- Fixed axle for a pair of wheels, one on each side of a frame tube, on an unsprung tracked cart.
- It crosses the outside of the tube at right angles. The tube is 40 mm wide for the road wheels and 34 mm for the idlers.
- Datum: the tube's middle. Each wheel runs on one 6004 bearing (bore 20, width 12, inner ring 27 mm outside) whose inner face sits 38 mm out.
- The inner ring stands still. A wheel must come off by hand once its nut is undone.
- Nuts: M12 with flange, 16.1 mm high, tightened to 30 N m.
- The belt's edge is 90 mm out; nothing should pass it.
- Worst load: 1,950 N on one wheel.
- Mud and water. 400 a year.

Since the inner ring stands still, it can be a slip fit: the seat is 19.97 mm for a 20 mm bore, and the wheel slides off by hand.

The middle is 24 mm bar, left as it comes, which forms a 2 mm shoulder at 38 mm for the ring. The load acts at the bearing's centre, 44 mm out. That is 27 mm beyond the side of the narrower, 34 mm tube, so 1,950 N gives 53 N m and 39 MPa.

Each seat ends at 49.5 mm, half a millimetre inside the bearing's outer face. The nut therefore clamps the ring and not the axle. A 9.4 mm undercut, 3 mm wide, lets the M12 thread run out there. It carries the nut's pull, about 12.5 kN at 30 N m, or 180 MPa; this is why I take S355, which also welds well.

The ends reach 69 mm, just past the nuts. Both ends are alike, so one set-up in a collet serves them.

The model, in CadQuery:

```python
"""Axle."""

import cadquery as cq

LEAD_IN = 0.5
WHEEL_OUT = 34
WHEEL_LIP_T = 4
WHEEL_BEARING = (20, 27, 42, 12)  # 6004-2RS: bore, inner ring, outside, width
AXLE_D, AXLE_SEAT_D, AXLE_THREAD, AXLE_END = 24, WHEEL_BEARING[0] - 0.03, 12, 69  # a wheel slips off by hand once its nut is undone
AXLE_SHOULDER = WHEEL_OUT + WHEEL_LIP_T
AXLE_SEAT_END = AXLE_SHOULDER + WHEEL_BEARING[3] - 0.5
RELIEF_D, RELIEF_W = 9.4, 3  # DIN 76 short undercut

seats = cq.Workplane("XY").cylinder(2 * AXLE_SEAT_END, AXLE_SEAT_D / 2).faces("<Z or >Z").edges().chamfer(LEAD_IN)
threads = cq.Workplane("XY").cylinder(2 * AXLE_END, AXLE_THREAD / 2).faces("<Z or >Z").edges().chamfer(1.2)
relief = (
    cq.Workplane("XY", origin=(0, 0, AXLE_SEAT_END))
    .circle((AXLE_THREAD + 1) / 2)
    .circle(RELIEF_D / 2)
    .extrude(RELIEF_W)
)

axle = (
    cq.Workplane("XY")
    .cylinder(2 * AXLE_SHOULDER, AXLE_D / 2)
    .union(seats)
    .union(threads)
    .cut(relief)
    .cut(relief.mirror("XY"))
)

result = axle
```
